Eight small rollers carry a tracked sprayer along the inside of its tracks, and I'd like you to take on the roller body. It runs between two rows of track lugs, whose inner faces are 24 mm either side of the track's middle.

A bonded rubber tyre, 42 mm wide with a 68 mm bore, goes round it. Inside are two sealed ball bearings, 32 mm outside diameter and 9 mm wide, each between 11 and 20 mm from the middle. Their axle stands still and is 18.5 mm thick between them.

When one bogie carries a whole side of the machine, each of its two rollers takes 1.7 kN. The rollers are down in mud, grit and water all day, and are hosed off afterwards. That's 160 a year.

The roller has to stay clear of the lugs, so it is 44 mm wide, which leaves 2 mm on each side. The rim is 68 mm in diameter to suit the tyre, and stands 1 mm beyond the rubber at both edges, so a lug meets metal first.

I turn it from 6061-T6 bar. Steel would weigh nearly three times as much on eight unsprung rollers, and a cast one would still need both bearing seats machined.

The seats are 9 mm deep with a press fit. Between them the bore narrows to 28 mm, which gives each outer ring a 2 mm step to sit against and clears the axle. Each bearing carries 0.85 kN.

The section from bore to rim is left solid. Pockets or spokes would save a little mass, but mud would pack into them. The end faces are set back 2 mm inside the rim, flush with the bearings, which keeps the seals out of the lugs' way.

The model, in build123d:

```python
"""Road roller."""

import math
from build123d import *

ROLLER_R = 40
TYRE = 6
ROLLER_U = 22
BEARINGS = {6002: (15, 32, 9), 6004: (20, 42, 12), 6005: (25, 47, 12), 6205: (25, 52, 15)}
SEAT = {size: (outside - 0.02) / 2 for size, (_, outside, _) in BEARINGS.items()}  # radius of a housing bore, N7


def outline(corners):
    """A closed sketch through corners (u, v) or (u, v, radius)."""
    points, ends, edges = [Vector(*c[:2]) for c in corners], [], []
    for k, (corner, p) in enumerate(zip(corners, points)):
        r = corner[2] if len(corner) > 2 else 0
        a, b = (points[k - 1] - p).normalized(), (points[(k + 1) % len(points)] - p).normalized()
        half = math.radians(a.get_angle(b)) / 2
        ends.append((p + a * r / math.tan(half), p + (a + b).normalized() * r * (1 / math.sin(half) - 1), p + b * r / math.tan(half)) if r else (p, None, p))
    for (start, middle, end), following in zip(ends, ends[1:] + ends[:1]):
        if middle is not None:
            edges.append(Edge.make_three_point_arc(start, middle, end))
        if (following[0] - end).length > 1e-6:
            edges.append(Edge.make_line(end, following[0]))
    return Face(Wire(edges))


def turned(profile, plane=Plane.XY, mode=Mode.ADD):
    """Revolves corners (radius, height) about the plane's normal."""
    revolve(plane.location * (Plane.XZ * outline(profile)), Axis(plane.origin, plane.z_dir), mode=mode)


def both_ends(half):
    """A profile given above z = 0, with its mirror image below."""
    return half + [(r, -z) for r, z in half[::-1]]


rim = ROLLER_R - TYRE
with BuildPart() as p:
    turned(both_ends([(14, 11), (SEAT[6002], 11), (SEAT[6002], 19.5), (16.5, 20), (26, 20), (28, ROLLER_U), (rim - 0.8, ROLLER_U), (rim, ROLLER_U - 0.8)]))

result = p.part
```
